- Holds a porous filter sleeve on the air inlet of a vacuum manifold, so that no dust reaches the resin when air rushes back in. Users unscrew it by hand to wash it.
- Datum: end face of the inlet, 16 mm across. The inlet is tapped G1/4 (ISO 228), 9 mm deep.
- The sleeve is 11.2 mm outside, 7 mm inside and 23 mm long. Air passes through its wall from outside, and none may slip round its ends.
- A separate cap closes the outer end and holds the sleeve without end play, from 24.5 mm. It has four snap barbs, 90° apart, each 2.6 mm wide. They reach 12.6 mm in diameter, with their holding faces at 27.2 mm.
- A lever's grip passes 22 mm above the axis, and fingers go between.
- Hand tightening is the main load; air is at atmospheric pressure.
- -20 to +60 °C, with resin vapour.
- Quantity: 20,000 a year.

Sixteen openings, a thread and four catches in one piece point to injection moulding. PP resists resin and washing and snaps together without cracking, though it is least tough at -20 °C.

The mould parts along the cage's axis. All windows are cut straight up or down from that plane, so the two halves form them. Each is 9 x 3.1 mm. The eight nearest the middle alone open about 8 × 27 = 216 mm², about four times the 55 mm² of the stud's 8.4 mm bore. Behind the stud the inlet narrows to 7 mm, or 38 mm², so the cage doesn't throttle the air.

The inside tapers from 11.9 mm at the mouth to 11.15 mm at the foot. That is draft for the core, and it also wedges the 11.2 mm sleeve at its foot, where its end rests on a ledge. Air can't pass round it there.

The stud is 7 mm long in a 9 mm thread, so the 14.5 mm body seats on the inlet's face. The catch windows end at 27.2 mm and hold the cap's barbs by 0.4 mm each.

The model, in CadQuery:

```python
"""Silencer cage."""

import cadquery as cq

PIPE_D = 13.16
PIPE_IN = 7  # length of the stud, whose thread is parallel: the body seats on the inlet's face
BORE = 7
CAGE_D, CAGE_L, CAGE_FLOOR, CAGE_BORE = 14.5, 31, 1.5, (11.15, 11.9)
WINDOW_X, WINDOW_L, WINDOW_W, RIB_W = (7.5, 18), 9, 3.1, 1.4
CATCH_X = 27.2
CATCH_L = 2.5
CATCH_EDGE = 2.9  # from the axis to both walls of a catch window


def turned(outline):
    """Revolves an outline of (diameter, x) points, closed to its axis, about X."""
    points = [(at, d / 2) for d, at in outline]
    ends = [(outline[-1][1], 0), (outline[0][1], 0)]
    return cq.Workplane("XY").polyline(points + ends).close().revolve(360, (0, 0, 0), (1, 0, 0))


CAGE_STUD = [(PIPE_D - 2, -PIPE_IN), (PIPE_D, 1 - PIPE_IN), (PIPE_D, 0)]
CAGE_CORE = [(BORE + 1.4, -PIPE_IN), (BORE + 1.6, CAGE_FLOOR), (CAGE_BORE[0], CAGE_FLOOR), (CAGE_BORE[1], CAGE_L)]

# those of one mould half
window_sketch = (
    cq.Sketch()
    .push([(x, y * (WINDOW_W + RIB_W)) for x in WINDOW_X for y in (-1.5, -0.5, 0.5, 1.5)])
    .rect(WINDOW_L, WINDOW_W)
    .reset()
    .vertices()
    .fillet(0.8)
)
windows = (
    cq.Workplane(cq.Plane(origin=(0, 0, CAGE_D / 2), xDir=(1, 0, 0), normal=(0, 0, -1)))
    .placeSketch(window_sketch)
    .extrude((CAGE_D - RIB_W) / 2, taper=1)
)
catches = (
    cq.Workplane("XY", origin=(0, 0, CATCH_EDGE))
    .pushPoints([(CATCH_X - CATCH_L / 2, y * (CATCH_EDGE + CAGE_D / 4)) for y in (-1, 1)])
    .rect(CATCH_L, CAGE_D / 2)
    .extrude(CAGE_D / 2)
)

cage = turned([*CAGE_STUD, (CAGE_D, 0), (CAGE_D, CAGE_L)]).edges(">X").fillet(0.7)
cage = cage.cut(turned(CAGE_CORE))
for angle in (0, 180):
    for openings in (windows, catches):
        cage = cage.cut(openings.rotate((0, 0, 0), (1, 0, 0), angle))

result = cage
```
